A solenoid valve hangs under a drone in the line of its water hose and needs a body that carries it and keeps spray off its coil. Zero is the pivot above, a 6 mm shoulder bolt, 25 mm long and lying across the drone, on a nylon link 13.4 mm wide. The valve's ports are on a vertical axis 21 mm behind, through 18 mm bosses whose upper face lies 80 mm below the pivot and whose lower face lies 108 mm below. Its body is 40 mm wide, 22 long and 24.4 high, with M3 threads on top 16.5 mm to each side; the coil, 22 mm wide, ends 37 mm ahead of the ports and its plug, 14 mm wide, 49 mm ahead, and the lead's far connector, 5.9 × 4.5 mm, must pass out of the body. The outlet fitting has a 17 mm hexagon and needs room for a spanner, and the hose tugs at the inlet with 50 N. Forty a year.

The pull comes in at the valve's lower port and must reach the pivot, so housing and hanger are one printed nylon piece. The valve is screwed up against its roof, and the roof rises into a gable that ends in a fork.

The fork's cheeks are 5.5 mm each with 14 mm between them for the link, which fills the bolt's 25 mm. The gable's rear wall stands 14 mm ahead of the ports, which leaves the spanner its room.

Walls are 1.6 mm, and 1.9 to 2.1 mm where they slope. The underside is open, so that the valve goes in from below and loose powder comes out; four corner blocks take the screws of a separate floor. The roof has an 18.4 mm hole for the boss and an 8 mm one that the lead's connector just passes. The shell runs on past the plug, with a step in its front left corner.

With the ports 21 mm behind the pivot, the body leans under a hard pull. The thin roof round the valve's screws is the weak spot, and needs a pull test.

A plain hole for the lead would open 8 × 19 mm wide in the gable's front slope, right above the plug, and let spray onto the coil. So an upright collar with a 1.6 mm wall stands round the hole and gives it a level, round mouth of 8 mm, which the connector, 7.4 mm across its corners, still passes. The rim stands 2 mm above the slope even at the back, so that water running down the gable goes round it.

The collar alone doesn't keep spray out. Once the lead is drawn through, a slit plug of 10 mm closed-cell foam cord, 10 mm long, is pressed in round it, flush with the rim, and neutral silicone sealant goes over plug and rim. It cures for a day before the valve is used. The lead keeps some slack above the collar, as the body swings. For a change of valve the sealant is peeled off and the plug pulled out.

The part in CadQuery (millimetres):

```python
"""Valve housing. The fork's bolt, the brief's zero, lies along x at z = -14; the origin is the link's upper pivot, and +y is ahead."""

import cadquery as cq

M3_CLEAR = 3.2
PILOT_29 = 2.3
CLEVIS_GAP = 14
SWING_PIN_D = 6
LINK_PITCH = 14
FORK_W = 12
FORK_PIN_L = 25
FORK_ROOT = 10
HOUSING_X = 31
HOUSING_Y = (-34, 56)
HOUSING_Z = -120
HOUSING_WALL = 1.6
HOUSING_STEP, HOUSING_REAR_TOP, HOUSING_FRONT_TOP = (-11, 18), -94, -80
GABLE_TOP, GABLE_W, GABLE_FOOT = -24, 10, (-7, 34)  # its rear wall leaves room for a spanner on the outlet fitting
FLOOR_BOLTS = ((-26, -29), (26, -29), (26, 51), (-6, 51))
VALVE_Y = -21
VALVE_BOSS_D = 18
VALVE_BOLT_X = 16.5
VALVE_LEAD_Y, VALVE_LEAD_D = 23, 8  # the connector at the lead's far end passes it; then a slit foam plug and sealant close it round the lead
LEAD_COLLAR_TOP = -38  # 2 mm above the slope at the collar's back, so that water runs round the mouth
UP = (True, True, False)
SIDES = (1, -1)


def housing_block(inset):
    """The stepped, gabled outside of the valve housing, or with an inset the room in it."""
    (rear, front), x, top = HOUSING_Y, HOUSING_X - inset, GABLE_TOP - inset
    side_view = (
        cq.Workplane("YZ")
        .polyline([
            (rear + inset, HOUSING_Z),
            (front - inset, HOUSING_Z),
            (front - inset, HOUSING_FRONT_TOP - inset),
            (GABLE_FOOT[1] - inset, HOUSING_FRONT_TOP + 4 - inset),
            (GABLE_W - inset, top),
            (GABLE_FOOT[0] + inset, top),
            (GABLE_FOOT[0] + inset, HOUSING_REAR_TOP - inset),
            (rear + inset, HOUSING_REAR_TOP - inset),
        ])
        .close()
        .extrude(x, both=True)
    )
    front_view = (
        cq.Workplane("XZ")
        .polyline([
            (-x, HOUSING_Z),
            (x, HOUSING_Z),
            (x, HOUSING_FRONT_TOP - inset),
            (GABLE_W - inset, top),
            (inset - GABLE_W, top),
            (-x, HOUSING_FRONT_TOP - inset),
        ])
        .close()
        .extrude(front, both=True)
    )
    step = cq.Workplane("XY").box(HOUSING_X, front, -HOUSING_Z, centered=False).translate(
        (HOUSING_STEP[0] + inset - HOUSING_X, HOUSING_STEP[1] - inset, HOUSING_Z)
    )
    return side_view.intersect(front_view).cut(step)


outside, room = housing_block(0), housing_block(HOUSING_WALL)

# the collar round the lead's hole; the room cuts it off inside
collar = (
    cq.Workplane("XY", origin=(0, VALVE_LEAD_Y, HOUSING_FRONT_TOP))
    .circle(VALVE_LEAD_D / 2 + HOUSING_WALL)
    .extrude(LEAD_COLLAR_TOP - HOUSING_FRONT_TOP)
)
piece = outside.union(collar).cut(room)

fork = (
    cq.Workplane("YZ")
    .moveTo(-FORK_W / 2, GABLE_TOP - FORK_ROOT)
    .lineTo(FORK_W / 2, GABLE_TOP - FORK_ROOT)
    .lineTo(FORK_W / 2, -LINK_PITCH)
    .threePointArc((0, FORK_W / 2 - LINK_PITCH), (-FORK_W / 2, -LINK_PITCH))
    .close()
    .extrude(FORK_PIN_L / 2, both=True)
)
clevis_gap = cq.Workplane("XY", origin=(0, 0, GABLE_TOP)).box(CLEVIS_GAP, FORK_W, -GABLE_TOP, centered=UP)
pin_hole = (
    cq.Workplane("YZ", origin=(0, 0, -LINK_PITCH))
    .circle(SWING_PIN_D / 2 + 0.05)
    .extrude(FORK_PIN_L, both=True)
)
piece = piece.union(fork).cut(clevis_gap).cut(pin_hole)

floor = cq.Workplane("XY", origin=(0, 0, HOUSING_Z)).pushPoints(FLOOR_BOLTS)
piece = piece.union(floor.box(8, 8, 12, centered=UP)).cut(floor.circle(PILOT_29 / 2).extrude(10))

valve_holes = (
    cq.Workplane("XY", origin=(0, VALVE_Y, HOUSING_REAR_TOP))
    .circle(VALVE_BOSS_D / 2 + 0.2)
    .pushPoints([(side * VALVE_BOLT_X, 0) for side in SIDES])
    .circle(M3_CLEAR / 2 + 0.1)
    .extrude(-2 * HOUSING_WALL)
)
lead_hole = (
    cq.Workplane("XY", origin=(0, VALVE_LEAD_Y, HOUSING_FRONT_TOP))
    .circle(VALVE_LEAD_D / 2)
    .extrude(GABLE_TOP - HOUSING_FRONT_TOP)
)
result = piece.cut(valve_holes).cut(lead_hole)
```
